Please design the target that tells two inductive switches that a gantry carriage is nearing the end of its travel.

It is welded under a flat steel bridge that moves with the carriage. Datum: on the bridge's underside, at the middle of its width in x and straight above the line of the switches, x along the travel. The bridge is 110 mm wide in x. The switches are fixed, 26 mm wide across the travel, with their faces 8 mm below the datum and their sensing points on the dog's centre line. Their rated sensing distance is 8 mm.

At either buffer, the switch there stands 70 mm from the datum, toward mid-travel. It must switch 160 mm before the buffer and stay on until the carriage touches it. Speed is 2 m/s, and the dog must never rub. No load but its own weight; wood dust. 120 a year.

The length follows from the switching points. To reach a switch 160 mm before the buffer, the leading edge must lie 160 - 70 = 90 mm from the centre. Both ends of travel ask the same, so the dog is 180 mm long and symmetrical. At the buffer the switch is still 20 mm inside the trailing edge, so the signal holds.

Mild steel gives the switch its full range; aluminium would shorten it. Plate of 4.76 mm hung under the bridge leaves 8 - 4.76 = 3.2 mm of air: well inside the 8 mm range, yet enough not to rub.

At 30 mm it is slightly wider than the switch body, which allows for sideways error in fitting. A plain laser-cut rectangle does all this. It sticks out 35 mm on each side of the bridge and carries nothing, so it needs no rib.

The model, in CadQuery:

```python
"""Carriage dog. z = 0 is its lower face, 4.76 below the datum; its upper face lies against the bridge."""

import cadquery as cq

T5 = 4.76
X_DOG = (180, 30)

result = cq.Workplane("XY").rect(*X_DOG).extrude(T5)
```
